Body of a small rack gripper: it carries the servo, guides the sliding rack and forms the fixed jaw. Sizes in mm: x forward from the servo's ear plane, y from midway between the ear screws, z from the underside.

- Servo: case 22.8 (y) × 12.2, front at x 4.3. Ear screws, 2 mm thread-forming, at y ±13.9, 5.5 deep. Shaft at y 5.5, 12.3 above the rack's running face, level with ear screws and case middle.
- Pinion: 14.2 diameter, x 9 to 13.
- Rack: bar x 8.75 to 13.95, teeth to 6.7 above the running face; its far end travels y 11.5 to 26.8, out past the frame. Dovetail lugs x 7.55 to 14.75, tips 0.8 high, 45° flanks, 3 long; centre travels y −9.8 to 5.5. Enters from above.
- Moving jaw: clears 4.5 above the running face at x 13.95 to 16.6; stops at y −21.
- Fixed pad: y 2.9, x 23.6 to 30.2; it meets a pad that reaches from the running face to 8 above it.
- Arm: key pocket 12 (y) × 3 × 2 at x 4.4; 2 mm screws at y ±10, 5 deep.
- Load: 28 N at pad or stop.
- Indoors, 35 °C; 200 a year.

Everything hangs on one relation, the shaft 12.3 mm above the running face, so one print carries both the channel and the servo's seat. It is PLA, printed on its underside, which puts the fixed jaw's bending along the layers. The jaw is 4.7 mm thick where it leaves the wall: 28 × 10.6 / (8 × 4.7² / 6) = 10 MPa, and perhaps twice that in the root's corner.

The channel is 5.5 mm wide, 0.15 mm clear of the bar each side. Its front wall stops 4.2 mm above the floor, so the moving jaw passes over with 0.3 mm to spare. Grooves with 45° roofs hold the lugs down and print without support. A gate at y −9.8 lets the lugs in with the jaw on its stop, and a 1 mm ramp leads them under the walls.

Two posts 4.6 mm wide leave the servo 0.2 mm a side. The fixed jaw tapers down to the bed, again to avoid support. The four pilots are drilled to 1.6 mm after printing.

The part in CadQuery (millimetres):

```python
"""Frame. Base with the rack's channel and its end stop, two servo posts, the fixed jaw and the mount for the arm."""

import math
import cadquery as cq

CASE_WIDTH = 12.2
EAR_PITCH = 27.8  # SG90 mounting holes
PILOT_D = 1.6
PILOT_DEPTH = 6.5
AXIS_Z = 14.1
BASE_HEIGHT = 6.8
BASE_FRONT = 16.3
BASE_NEAR = -23.0
BASE_CORNER = 3.5
BASE_BEVEL = (1.2, 1.6)  # in, high: all round the underside
HEEL_LENGTH = 5.6  # the base's back sweeps under at the near end
HEEL_RADIUS = 20
HEEL_WIDTH = 5.0
POST_WIDTH = 4.6  # leaves the servo's case 0.2 a side
BASE_FAR = (EAR_PITCH + POST_WIDTH) / 2
POST_DEPTH = 8.6
POST_TOP = 19.8
POST_CHAMFER = 3.0
SEAT_DEPTH = 7.0  # step under the gear case, sets the depth of mesh
SEAT_ROUND = 1.0
WALL_HEIGHT = 6.0  # the channel's front wall
WALL_ROUND = 1.4
CHANNEL_FRONT = 14.1
CHANNEL_FLOOR = 1.8  # level with the moving jaw's underside, so that the rack prints flat
STOP_THICK = 2.0
STOP_TOP = 10.0
LEAD_IN = 0.3
EDGE_ROUND = 0.35
SLIDE_PLAY = 0.15  # each side of the rack
LIP_PLAY = 0.3  # upward, over the lugs' 45 degree flanks, with room for their layer steps
LUG_REACH = (1.2, 0.8)  # behind and before the bar
LUG_TOE = 0.8  # height at the tip
LUG_LENGTH = 3.0
GATE_Y = -9.8  # where the lugs drop through the walls, with the jaw against its opening stop
GATE_PLAY = 0.2  # round the lugs
GATE_RAMP = 1.0  # leads the lugs under the walls
MOUNT_X = 4.4
MOUNT_PITCH = 20
MOUNT_DEPTH = 5.5
MOUNT_KEY = (12, 3, 2)  # long, wide, deep
JAW_HEIGHT = 8.0
JAW_TIP = 30.2
FIXED_PAD_Y = 2.9
OPENING = 10.0
JAW_BACK = (8.6, 7.5, 5.5)  # at the root, half way and at the tip
JAW_RELIEF = (3.6, 2.8)  # at the root and behind the pad
RIBS = 6  # on the pad, and as many behind it
RIB_PITCH = 1.1
RIB_HEIGHT = 0.25
JAW_BLEND = 1.4  # between the fixed jaw and the front wall
KEEL_INSET = 1.5  # the fixed jaw tapers down to the underside, so that it prints without support
RACK_BACK = POST_DEPTH + SLIDE_PLAY
RACK_FRONT = CHANNEL_FRONT - SLIDE_PLAY
PAD_ROOT = JAW_TIP - RIBS * RIB_PITCH
MOVING_PAD_Y = FIXED_PAD_Y - OPENING
TRAVEL_OPEN = MOVING_PAD_Y - JAW_BACK[0] - (BASE_NEAR + STOP_THICK)


def rounded(wire, corners, radius):
    """The wire with the vertices nearest to the given corners rounded."""
    vertices = [min(wire.Vertices(), key=lambda v: (v.Center() - cq.Vector(*corner)).Length) for corner in corners]
    return wire.fillet2D(radius, vertices)


def lug_outline(side_play=0.0, top_play=0.0):
    """The dovetail across the bar, standing on the channel's floor; with play, the groove that it runs in."""
    rear, front = RACK_BACK - LUG_REACH[0] - side_play, RACK_FRONT + LUG_REACH[1] + side_play
    toe_z, rise = CHANNEL_FLOOR + LUG_TOE + top_play - side_play, sum(LUG_REACH)
    points = [(rear, CHANNEL_FLOOR), (front, CHANNEL_FLOOR), (front, toe_z), (front - rise, toe_z + rise), (rear + rise, toe_z + rise), (rear, toe_z)]
    return cq.Workplane("XZ").polyline(points).close().val()


def base_outline(inset=0.0):
    """The frame's base from above, with its two front corners rounded."""
    back, front, near, far = inset, BASE_FRONT - inset, BASE_NEAR + inset, BASE_FAR - inset
    outline = cq.Workplane("XY").polyline([(back, near), (front, near), (front, far), (back, far)]).close().val()
    return rounded(outline, [(front, near), (front, far)], BASE_CORNER)


def relief(x):
    """The depth of a jaw's inner face behind its pad."""
    return JAW_RELIEF[1] + (JAW_RELIEF[0] - JAW_RELIEF[1]) * (PAD_ROOT - x) / (PAD_ROOT - RACK_BACK)


def keel_outline(inset=0.0):
    """The fixed jaw from below, without its ribs, and its blend into the channel's front wall."""
    tip_x, pad_x, wall_x = JAW_TIP - inset, PAD_ROOT + inset, BASE_FRONT - inset
    face = [(tip_x, RIB_HEIGHT), (pad_x, RIB_HEIGHT), (pad_x, relief(pad_x)), (wall_x, relief(wall_x)), (wall_x, -inset), (RACK_BACK, -inset)]
    face = [(x, FIXED_PAD_Y + depth + inset) for x, depth in face]
    root, middle, tip = [(x, FIXED_PAD_Y + depth - inset) for x, depth in zip((RACK_BACK, (RACK_BACK + tip_x) / 2, tip_x), JAW_BACK)]
    outline = cq.Workplane("XY").moveTo(*root).threePointArc(middle, tip)
    for point in face:
        outline = outline.lineTo(*point)
    outline = rounded(outline.close().val(), [tip], 2 * EDGE_ROUND)
    return rounded(outline, [face[3]], JAW_BLEND + inset)


def jaw_body(pad_y, side, toe_in=0.0):
    """A jaw with its curved back, ribbed relief and ribbed pad. side is the way from the pad to the back."""

    def at(x, depth):
        return x, pad_y + side * depth

    def pad(x):
        return RIB_HEIGHT + math.tan(math.radians(toe_in)) * (JAW_TIP - RIB_PITCH / 2 - x)

    root, middle, tip = [at(x, depth) for x, depth in zip((RACK_BACK, (RACK_BACK + JAW_TIP) / 2, JAW_TIP), JAW_BACK)]
    outline = cq.Workplane("XY", origin=(0, 0, CHANNEL_FLOOR)).moveTo(*root).threePointArc(middle, tip)
    for face, start in ((pad, JAW_TIP), (relief, PAD_ROOT)):
        outline = outline.lineTo(*at(start, face(start)))
        for k in range(RIBS):
            b, c = start - (k + 0.5) * RIB_PITCH, start - (k + 1) * RIB_PITCH
            outline = outline.threePointArc(at(b, face(b) - RIB_HEIGHT), at(c, face(c)))
    outline = outline.lineTo(*at(RACK_BACK, JAW_RELIEF[0])).close().val()
    outline = rounded(outline, [root, tip], 2 * EDGE_ROUND)
    jaw = cq.Workplane(obj=outline).toPending().extrude(JAW_HEIGHT)
    return jaw.faces(">Z").edges(cq.selectors.RadiusNthSelector(-1)).fillet(EDGE_ROUND)


def post_body():
    """A servo post about y = 0; its rounded edges lead the servo in."""
    return (
        cq.Workplane("XZ")
        .polyline([(0, BASE_HEIGHT), (POST_DEPTH, BASE_HEIGHT), (POST_DEPTH, POST_TOP - POST_CHAMFER), (POST_DEPTH - POST_CHAMFER, POST_TOP), (0, POST_TOP)])
        .close()
        .extrude(POST_WIDTH / 2, both=True)
        .edges("#Y")
        .filter(lambda e: e.Center().x > EDGE_ROUND and e.Center().z > BASE_HEIGHT + EDGE_ROUND)
        .fillet(EDGE_ROUND)
    )


jaw, post = jaw_body(FIXED_PAD_Y, 1), post_body()
sole, plan, keel, jaw_plan = base_outline(BASE_BEVEL[0]), base_outline(), keel_outline(KEEL_INSET), keel_outline()
groove, mouth = lug_outline(GATE_PLAY, LIP_PLAY), lug_outline(GATE_PLAY, LIP_PLAY + GATE_RAMP)
stop_y = BASE_NEAR + STOP_THICK
gate_length = LUG_LENGTH + 2 * GATE_PLAY

# base, bevelled under
frame = cq.Workplane(obj=cq.Solid.makeLoft([sole, plan.moved(cq.Location((0, 0, BASE_BEVEL[1])))], True))
wall = cq.Workplane(obj=plan).toPending().extrude(WALL_HEIGHT - BASE_BEVEL[1]).translate((0, 0, BASE_BEVEL[1]))
frame = frame.union(wall).faces(">Z").edges(">X").fillet(WALL_ROUND)

# deck behind the channel
deck = cq.Workplane("XY", origin=(0, BASE_NEAR, CHANNEL_FLOOR)).box(POST_DEPTH, BASE_FAR - BASE_NEAR, BASE_HEIGHT - CHANNEL_FLOOR, centered=False)
frame = frame.union(deck).faces(">Z").edges("<Y").fillet(EDGE_ROUND)

# heel
heel = (
    cq.Workplane("XZ", origin=(0, BASE_NEAR, 0))
    .moveTo(HEEL_LENGTH, 0)
    .radiusArc((0, BASE_HEIGHT), HEEL_RADIUS)
    .lineTo(0, 0)
    .close()
    .extrude(-HEEL_WIDTH)
)
frame = frame.cut(heel)

# fixed jaw on the channel's front wall, with its keel and its blend
blend = (
    cq.Workplane(obj=jaw_plan)
    .toPending()
    .extrude(WALL_HEIGHT - WALL_ROUND - CHANNEL_FLOOR)
    .translate((0, 0, CHANNEL_FLOOR))
    .intersect(cq.Workplane("XY").box(BASE_FRONT + JAW_BLEND, BASE_FAR, WALL_HEIGHT, centered=False))
)
frame = (
    frame.union(jaw)
    .union(cq.Solid.makeLoft([keel, jaw_plan.moved(cq.Location((0, 0, CHANNEL_FLOOR)))], True))
    .union(blend)
)

# channel, open at the far end
channel = (
    cq.Workplane("XZ", origin=(0, stop_y, 0))
    .polyline([
        (POST_DEPTH, CHANNEL_FLOOR), (CHANNEL_FRONT, CHANNEL_FLOOR), (CHANNEL_FRONT, WALL_HEIGHT - LEAD_IN), (CHANNEL_FRONT + LEAD_IN, WALL_HEIGHT),
        (CHANNEL_FRONT + LEAD_IN, STOP_TOP), (POST_DEPTH, STOP_TOP),
    ])
    .close()
    .extrude(BASE_NEAR - BASE_FAR)
)
frame = frame.cut(channel)

# opening stop
stop = (
    cq.Workplane("XY", origin=(POST_DEPTH, BASE_NEAR, CHANNEL_FLOOR))
    .box(CHANNEL_FRONT - POST_DEPTH, STOP_THICK, STOP_TOP - CHANNEL_FLOOR, centered=False)
    .edges("|Z and >X and <Y")
    .fillet(2 * EDGE_ROUND)
)
frame = frame.union(stop).faces(">Z").edges().fillet(EDGE_ROUND)

# grooves for the lugs, their gate, and the ramp from the one to the other
run = (
    cq.Workplane("XZ", obj=groove)
    .toPending()
    .extrude(-(TRAVEL_OPEN + OPENING + gate_length / 2 + GATE_PLAY))
    .translate((0, GATE_Y, 0))
)
ramp = cq.Solid.makeLoft(
    [outline.moved(cq.Location((0, GATE_Y + gate_length / 2 + past, 0))) for past, outline in ((0, mouth), (GATE_RAMP, groove))],
    True,
)
gate = (
    cq.Workplane("XY", origin=(RACK_BACK - LUG_REACH[0] - GATE_PLAY, GATE_Y, CHANNEL_FLOOR))
    .box(RACK_FRONT - RACK_BACK + sum(LUG_REACH) + 2 * GATE_PLAY, gate_length, BASE_HEIGHT, centered=(False, True, False))
)
frame = frame.cut(run).cut(ramp).cut(gate)

# posts
for side in (-1, 1):
    frame = frame.union(post.translate((0, side * EAR_PITCH / 2, 0)))

# servo seat
seat = (
    cq.Workplane("XY", origin=(0, 0, BASE_HEIGHT))
    .box(SEAT_DEPTH, EAR_PITCH - POST_WIDTH, AXIS_Z - CASE_WIDTH / 2 - BASE_HEIGHT, centered=(False, True, False))
    .edges("|Y and >X and >Z")
    .fillet(SEAT_ROUND)
)
frame = frame.union(seat)

# pilots for the ear screws
frame = (
    frame.copyWorkplane(cq.Workplane("ZY"))
    .pushPoints([(AXIS_Z, side * EAR_PITCH / 2) for side in (-1, 1)])
    .cskHole(PILOT_D, PILOT_D + 2 * LEAD_IN, 90, PILOT_DEPTH)
)

# mount: a pocket for the bracket's key, between the pilots for its screws
frame = frame.cut(cq.Workplane("XY", origin=(MOUNT_X, 0, 0)).slot2D(*MOUNT_KEY[:2], 90).extrude(MOUNT_KEY[2]))
frame = frame.newObject(frame.faces("<Z").val().innerWires()[0].Edges()).chamfer(LEAD_IN)
frame = (
    frame.copyWorkplane(cq.Workplane("YX"))
    .pushPoints([(side * MOUNT_PITCH / 2, MOUNT_X) for side in (-1, 1)])
    .cskHole(PILOT_D, PILOT_D + 2 * LEAD_IN, 90, MOUNT_DEPTH)
)

result = frame
```
